- Job: holds a sliding hold-down plate at the right distance from an ironworker's frame and takes the stud of the hand knob that clamps it.
- Frame side: stands on the flat front face of a 50 mm plate of structural steel S355. A window's edge runs 55 mm below the boss's axis.
- Hold-down side: the plate's back face is 28 mm from the frame. It slides over the boss on a slot 16.4 mm wide.
- Knob: M16 stud, reaching 25 mm past the hold-down's back face.
- Load: allow 18 kN across the stud, acting 12.5 mm outside the boss's end, when stock kicks up during a cut.
- Workshop air, scale and dust.
- 600 a year.

The boss is a plain ring, 28 mm long to fill the distance to the hold-down, with an M16 thread right through. The stud's 25 mm therefore engages fully and can't bottom.

The outside is 50 mm. On each side of the 16.4 mm slot that leaves about 17 mm of face for the plate to slide and clamp on. It also carries the kick: 18 kN at 40.5 mm from the frame is 729 N m, which gives 60 N/mm² at the root, low for S235. The rim stays 30 mm clear of the window, which leaves room to weld all round.

S235 welds readily, but the 50 mm S355 plate draws the heat off quickly and could crack beside the weld, so the plate is preheated to about 100 °C round the boss. The piece is drilled, tapped and parted off round bar in one chucking, so the thread is square to the end face.

CAD program (CadQuery, mm):

```python
"""Knob boss."""

import cadquery as cq

GAP_Y = 35
PLATE_T = 50
FACE_Y = GAP_Y + PLATE_T
BOSS_D = 50
HOLD_Y = -113
KNOB_THREAD = 16

inside = KNOB_THREAD
outside = BOSS_D
height = -HOLD_Y - FACE_Y

result = (
    cq.Workplane("XY")
    .circle(outside / 2)
    .circle(inside / 2)
    .extrude(height)
)
```
